The satellite antenna of a drone stands on a thin mast above one arm, away from the power wiring. Design the piece that joins mast to arm.

The arm there is an eight-sided aluminium tube, 32 mm across flats with one flat on top. It must not be drilled or weakened. The free stretch runs from 150 to 260 mm from the craft's centre, and the antenna belongs at 166 mm. The piece can be slid on from the tube's end before the hinge is fitted.

The mast is a 4 mm stainless rod with an M4 thread 8 mm long, and its lower end is 20 mm above the tube's axis. The antenna weighs 35 g and screws onto the mast's upper end, 89 mm above the axis. It carries a compass, so it must keep its heading. Expect knocks of 10 N sideways at the antenna when the craft is packed. Outdoor use, 600 a year.

Because the tube can't be drilled, the saddle clamps round it. Its inside is the tube's own octagon, so the flats hold the mast upright and keep the saddle from turning even if the clamp loosens a little. They can't stop the mast from turning in its insert, or the antenna on the mast. Both threads therefore take thread lock, and the antenna is turned to its heading before that sets.

The ring is 40 mm outside and 16 mm long, which leaves 4 mm at the flats and 2.7 mm at the corners. A 2 mm slit at the bottom runs between two lugs, and one M3 screw across them draws the ring tight.

On top a boss, 10 mm wide, rises to 28 mm above the axis. A 5 mm hole, 10 mm deep, takes a heat-set M4 insert, because a thread cut in nylon would not last under knocks on a long mast.

Ring, lugs and boss in one piece, at 600 a year, don't justify a mould. The saddle is sintered from PA12 powder, which is tough enough to flex at the slit.

The model, in FreeCAD:

```python
"""Mast saddle."""

import math
import FreeCAD as App
import Part
from FreeCAD import Vector

SOCKET_R = 19.6
STUB_FLATS = 32
MAST_THREAD = 8
SADDLE_TOP, SADDLE_LENGTH, SADDLE_SCREW_Z, SADDLE_GRIP = 28, 16, -24, 10


def sin(angle):
    return math.sin(math.radians(angle))


def cos(angle):
    return math.cos(math.radians(angle))


def polar(radius, angle):
    return (radius * cos(angle), radius * sin(angle))


def regular(flats, sides, turn=0):
    return [polar(flats / 2 / cos(180 / sides), turn + (k + 0.5) * 360 / sides) for k in range(sides)]


def at(y, z):
    return Vector(-SADDLE_LENGTH / 2, y, z)


def arc(y, z, radius, start, end):
    points = [at(*polar(radius, angle)) + Vector(0, y, z) for angle in (start, (start + end) / 2, end)]
    return Part.Arc(*points)


# outline: a ring with a rounded grip at the top and at the bottom
radius = SOCKET_R + 0.4
corner = 1.5
side = SADDLE_GRIP / 2 - corner
top = SADDLE_TOP - corner
bottom = SADDLE_SCREW_Z - 4 + corner
meet = math.degrees(math.acos(SADDLE_GRIP / 2 / radius))
arcs = [
    arc(0, 0, radius, -meet, meet),
    arc(side, top, corner, 0, 90),
    arc(-side, top, corner, 90, 180),
    arc(0, 0, radius, 180 - meet, 180 + meet),
    arc(-side, bottom, corner, 180, 270),
    arc(side, bottom, corner, 270, 360),
]
edges = []
for this, following in zip(arcs, arcs[1:] + arcs[:1]):
    edges.append(this.toShape())
    edges.append(Part.LineSegment(this.EndPoint, following.StartPoint).toShape())
length = Vector(SADDLE_LENGTH, 0, 0)
saddle = Part.Face(Part.Wire(edges)).extrude(length)

stub = [at(y, z) for y, z in regular(STUB_FLATS, 8)]
saddle = saddle.cut(Part.Face(Part.makePolygon(stub + stub[:1])).extrude(length))
saddle = saddle.cut(Part.makeBox(SADDLE_LENGTH, 2, 40, at(-1, -40)))

saddle = saddle.cut(Part.makeCylinder(1.7, 60, Vector(0, -30, SADDLE_SCREW_Z), Vector(0, 1, 0)))
# for a heat-set insert
depth = MAST_THREAD + 2
saddle = saddle.cut(Part.makeCylinder(2.5, depth, Vector(0, 0, SADDLE_TOP - depth)))

result = saddle.removeSplitter()
Part.show(result)
```
